Close the front of a small UV inspection camera that flies outdoors on a drone. We build 800 a year.

Use the middle of the housing's front end as origin, x across and z up. The housing is anodised aluminium, 54 wide and 58 high outside, its four long edges bevelled by 3 mm. Directly behind its end lies an optical carrier, threaded M1.6 at (±14, ±25.6).

Two optics look out. The UV lens sits at (-3, -8.2) in a barrel 32 mm across; its window is 29 mm wide, starts 1 mm behind the end and must stay fully in view. At (-3, 17.3) a colour window, 17 mm across and bonded in the carrier, lies flush with the end and must not fall out forward if its bond fails.

Nothing may stand proud of the front, where it would catch on a case or reflect into the lens. There is no load beyond handling.

This is a flat cover with holes, so it is laser-cut from 2 mm 6061 and anodised to match an aluminium housing. The outline repeats the housing's section, and the bevels run through without a step.

The UV opening is 31 mm. That clears the 29 mm window by 1 mm all round, yet still covers the edge of the 32 mm barrel. The colour opening is 16.5 mm, so a lip of 0.25 mm keeps the 17 mm window in.

Between the two openings 1.75 mm of metal remains. It carries nothing, and the carrier backs it.

2 mm is also what the fastening needs: an M1.6 countersunk head is about 3 mm wide and sinks 1 mm at most, which leaves at least half the thickness under it. The four holes are drilled and countersunk in a jig after cutting, since a laser can't make the cone. The cones are 3.7 mm wide at the face and 0.95 mm deep, so the heads end flush with the face or just below it. Cones only 3.2 mm wide would leave them up to 0.2 mm proud: a head's edge is blunted to 3 mm, but its 90° cone would be 3.6 mm wide at the top.

The part in build123d (millimetres):

```python
"""Front plate. The origin is the middle of the housing's length, 36 mm behind its front end; forward is -y, and z is up."""

import math
from build123d import *

SIDES = (1, -1)  # left, right
CLEAR = {1.6: 1.8, 1.7: 2.0, 2: 2.4, 2.5: 2.9}  # clearance holes
FLUSH_HEAD = 3.7  # takes the full cone of an M1.6 head, 3.6 wide at the top
UV_W = 54
UV_H = 58
UV_L = 76
UV_BEVEL = 3
END_T = 2
LENS_X, UV_Z, UV_OPENING, COLOUR_Z, COLOUR_OPENING = -3, -8.2, 31, 17.3, 16.5
FACE_SCREW = (14, 25.6)


def frame(origin, z_dir, x_near):
    """A place with its z along z_dir, and its x as near to x_near as can be."""
    z, x = Vector(z_dir).normalized(), Vector(x_near)
    return Location(Plane(origin, x - z * x.dot(z), z))


def turned(*profile):
    """A solid about z from its profile (r, z); a third number rounds that corner."""
    with BuildPart() as body:
        with BuildSketch(Plane.XZ) as half:
            Polygon(*(p[:2] for p in profile), align=None)
            for r, z, radius in (p for p in profile if len(p) > 2):
                fillet(half.vertices().sort_by_distance((r, z, 0))[0], radius)
        revolve(axis=Axis.Z)
    return body.part.solid()


def countersink(place, depth=3):
    """The hole for a countersunk screw, its cone FLUSH_HEAD wide at the face; place's z points out of the face."""
    return place * turned((0, -depth), (CLEAR[1.6] / 2, -depth), (CLEAR[1.6] / 2, (CLEAR[1.6] - FLUSH_HEAD) / 2), (FLUSH_HEAD / 2 + 1, 1), (0, 1))


FRONT_Y = -UV_L / 2 + END_T


def bevelled(less=0.0):
    """The housing's section (x, z), moved inward by less."""
    x, z, cut = UV_W / 2 - less, UV_H / 2 - less, UV_BEVEL - less * (2 - math.sqrt(2))
    return [(x - cut, -z), (x, cut - z), (x, z - cut), (x - cut, z), (cut - x, z), (-x, z - cut), (-x, cut - z), (cut - x, -z)]


def across(y):
    """A sketch plane (x, z) at y; extruding goes forward."""
    return Plane.XZ.offset(-y)


def face_screws():
    return [frame((i * FACE_SCREW[0], -UV_L / 2, j * FACE_SCREW[1]), (0, -1, 0), (1, 0, 0)) for i in SIDES for j in SIDES]


with BuildPart() as plate:
    with BuildSketch(across(FRONT_Y)):
        Polygon(*bevelled(), align=None)
        with Locations((LENS_X, UV_Z)):
            Circle(UV_OPENING / 2, mode=Mode.SUBTRACT)
        with Locations((LENS_X, COLOUR_Z)):
            Circle(COLOUR_OPENING / 2, mode=Mode.SUBTRACT)
    extrude(amount=END_T)
    add([countersink(place) for place in face_screws()], mode=Mode.SUBTRACT)

result = plate.part
```
